- Holds the far ends of two guide rods and a drive screw on the deck of a syringe pump.
- Datum: the screw's axis at the face towards the sliding pusher. x runs into the block, y sideways, z up.
- Screw: its 6 mm journal reaches 6 mm into the block and runs in a 686 bearing, 13 mm outside and 5 mm wide. The screw must be free to grow lengthwise.
- Rods: 6 mm, at y ±31, z 0, entering 10 mm. They must not slide or turn.
- Deck: at z -11, with M4 screws from below at x 13.5, y ±20.
- A 20 mm knob centred on z 23.5 passes over the block.
- Loads: up to 85 N up or down through the rods; 385 N along x if the pusher runs into the face.
- Wiped with 70% ethanol. The pump should stay light.
- Quantity: 800 a year.

Rod and bearing bores decide how freely the pusher slides, so all three are cut in one set-up from the same face. I mill the block from 6061-T6, 27 x 90 x 20 mm, and anodise it for the ethanol.

Its top is at z 9, which leaves 4.5 mm under the passing knob. The rod seats are reamed 6 mm and 10.5 mm deep. An M3 set screw from below locks each rod, so the top and sides have no holes to catch dirt.

The bearing seat is 12.99 mm, a light press on the outer ring. Behind it a 10 mm relief, 1.5 mm deep, keeps the inner ring off the metal. There is no shoulder for the screw, which can slide in the inner ring.

The M4 threads are 12 mm deep and lie between bearing and rods. The two short top edges are rounded to 3 mm.

The part in FreeCAD (millimetres):

```python
"""End block. Here x runs out of the block, towards the pusher, so the block lies at negative x."""

import FreeCAD as App
import Part
from FreeCAD import Vector

PITCH = {3: 0.5, 4: 0.7, 5: 0.8, 6: 1, 8: 1}
DECK_Z = 90
AXIS_Z = 101
BLOCK_W, BLOCK_R, BLOCK_FOOT = 90, 3, DECK_Z - AXIS_Z
END_L = 27
END_TOP = 9
ROD_D, ROD_Y, ROD_IN, ROD_SEAT = 6, 31, 10, 10.5
END_SCREWS = [(-END_L / 2, y) for y in (-20, 20)]
END_BEARING_D = 13
END_SEAT = 6.5
END_RELIEF = (10, 8)
END_SEAT_D = END_BEARING_D - 0.01  # N7, grips the outer ring
BLOCK_TAP = 12
SIDES = (-1, 1)


def drill(shape, places, normal, d, depth):
    """Holes that go in from a face with this outward normal."""
    for p in places:
        shape = shape.cut(Part.makeCylinder(d / 2, depth, Vector(*p), Vector(*normal) * -1))
    return shape


def tap(shape, places, normal, d, depth):
    shape = drill(shape, places, normal, d, depth)
    return drill(shape, places, normal, d - PITCH[d], depth + 3 * PITCH[d])


def ream(shape, places, normal, d, depth):
    shape = drill(shape, places, normal, d, depth)
    return drill(shape, places, normal, d - 0.2, depth + 1)


def block(x, length, width, foot, top):
    """A bar across the screw, with rounded top corners."""
    bar = Part.makeBox(length, width, top - foot, Vector(x - length / 2, -width / 2, foot))
    corners = [
        e for e in bar.Edges
        if abs(e.CenterOfMass.z - top) < 1e-6 and abs(abs(e.CenterOfMass.y) - width / 2) < 1e-6
    ]
    return bar.makeFillet(BLOCK_R, corners)


def rod_seats(shape, way):
    """Reamed seats of both rods in the face at x = 0, each with a set screw from below."""
    shape = ream(shape, [(0, s * ROD_Y, 0) for s in SIDES], (-way, 0, 0), ROD_D, ROD_SEAT)
    return drill(shape, [(way * ROD_IN / 2, s * ROD_Y, BLOCK_FOOT) for s in SIDES], (0, 0, -1), 3, -BLOCK_FOOT)


part = block(-END_L / 2, END_L, BLOCK_W, BLOCK_FOOT, END_TOP)
part = rod_seats(part, -1)
part = drill(part, [(0, 0, 0)], (1, 0, 0), END_SEAT_D, END_SEAT)
part = drill(part, [(0, 0, 0)], (1, 0, 0), *END_RELIEF)
part = tap(part, [(x, y, BLOCK_FOOT) for x, y in END_SCREWS], (0, 0, -1), 4, BLOCK_TAP)

result = part.removeSplitter()
Part.show(result)
```
